A measuring machine stands on a granite block, and its 2 mm steel covers must be held off the stone and stay removable. At each fixing point the cover's inner face lies 28 mm in front of the granite's upright side, and an M6 x 12 button screw comes through a 6.6 mm hole in the cover. The granite can be drilled up to 20 mm wide and 40 mm deep, but it takes no thread. The heaviest cover weighs about 22 kg and may hang on two points while it is being fitted, so allow 110 N downward at the cover's face. The room is dry, at 20 °C. We need 800 a year.

Granite holds no thread, so the thread has to come with a metal piece that is bonded in. I turn it from 16 mm stainless bar, which won't rust in the stone: face, drill, tap, part off.

The length is 58 mm: 28 mm to reach the cover and 30 mm in the granite. In a 16.2 mm hole the resin has π x 16 x 30 = 1500 mm² to hold on to.

The load bends the standoff most at the stone's face: 110 N x 28 mm = 3.1 N m, or about 8 MPa in the solid 16 mm section. The M6 hole is 15 mm deep, so it ends before that section, and it leaves room beyond the 10 mm of screw that passes the sheet. A 0.5 mm chamfer breaks the outer edge.

The model, in build123d:

```python
"""Cover standoff."""

from functools import cache
from build123d import *

SHEET = 2
GRANITE_INSET = 30
STANDOFF_D, STANDOFF_SET, BOSS_THREAD = 16, 30, 15
STANDING = (Align.CENTER, Align.CENTER, Align.MIN)
CUT = Mode.SUBTRACT


def disc(d, zs, at=(Pos(),), mode=Mode.ADD):
    with Locations(*[place * Pos(0, 0, zs[0]) for place in at]):
        Cylinder(d / 2, zs[1] - zs[0], align=STANDING, mode=mode)


STANDOFF_L = GRANITE_INSET - SHEET + STANDOFF_SET


@cache
def make_boss(length, d=STANDOFF_D):
    """A round standoff, tapped M6 in its face at z = 0."""
    with BuildPart() as boss:
        disc(d, (-length, 0))
        chamfer(boss.edges().sort_by(Axis.Z)[-1], 0.5)
        disc(6, (-BOSS_THREAD, 0), mode=CUT)
    return boss.part


result = make_boss(STANDOFF_L)
```
